- Two identical posts on the lock side of an artificial hand's wrist: one carries the wrist joint, the other the pawl that holds it.
- Datum: floor of a hexagonal pocket, 10.2 mm across flats and 1.5 mm deep, on the skin side of a printed plastic ear. From there the ear is 3.5 mm thick, with a reamed 4.97 mm hole.
- A brass bush with a 5 mm bore stands on the ear from 3.5 to 15.2 mm. A 9 mm cap, 2.1 mm thick, lies on its end. A countersunk M3 × 8 screw, flush with the cap, must pull cap and bush tight against the ear.
- The lock loads each post sideways with 265 N at 11.8 mm.
- Nothing may stand out on the skin side. The screw is tightened from outside only.
- Sweat and rain; 10 a year.

The post works as a binding post: a head behind the ear, a thread at the far end, and the bush clamped between. It is 14.8 mm long under the head, 0.4 mm short of the bush's end, so the screw clamps the bush and not the pin.

The head is a hexagon of 10 mm across flats, 1.4 mm thick. It sits below the skin side and keeps the pin from turning while the screw is driven from outside.

The first 3 mm are 5 mm thick and press into the 4.97 mm hole, which takes the side load without play. Beyond that the pin is 4.9 mm, so the bush slides on.

At the ear's face the bending is 265 × 8.3 = 2,200 N mm, or 190 MPa if the bush took no share. Stainless 303 yields near 240 MPa and machines well. The M3 hole is drilled 8.3 mm deep and so ends before that section.

It is turned from hexagon bar, so the head's flats need no milling.

The model, in CadQuery:

```python
"""Lock pin."""

import math

import cadquery as cq

PIN_D = 4.9
PIN_HEAD_AF = 10
PIN_HEAD_H = 1.4
PIN_SEAT = 30
PIN_NECK_D = 5
PIN_NECK_L = 3.3
PIN_TAPPED, PIN_DRILLED, PIN_CORE_D, LEAD_IN = 6.5, 8.3, 2.5, 0.3
CAP_DRAW = 0.4
M3 = 3
LOCK_CAP_SEAT = 45.2
length = LOCK_CAP_SEAT - CAP_DRAW - PIN_SEAT

shank = (
    cq.Workplane("XZ")
    .polyline([
        (0, 0),
        (PIN_NECK_D / 2, 0),
        (PIN_NECK_D / 2, PIN_NECK_L - LEAD_IN),
        (PIN_D / 2, PIN_NECK_L),
        (PIN_D / 2, length - LEAD_IN),
        (PIN_D / 2 - LEAD_IN, length),
        (0, length),
    ])
    .close()
    .revolve(360, (0, 0), (0, 1))
)

head = (
    cq.Workplane("XY")
    .polygon(6, PIN_HEAD_AF / math.cos(math.pi / 6))
    .extrude(-PIN_HEAD_H)
)

bore = (
    cq.Workplane("XZ")
    .polyline([
        (0, length),
        (M3 / 2, length),
        (M3 / 2, length - PIN_TAPPED),
        (PIN_CORE_D / 2, length - PIN_TAPPED),
        (PIN_CORE_D / 2, length - PIN_DRILLED),
        (0, length - PIN_DRILLED - 0.3 * PIN_CORE_D),
    ])
    .close()
    .revolve(360, (0, 0), (0, 1))
)

result = shank.union(head).cut(bore)
```
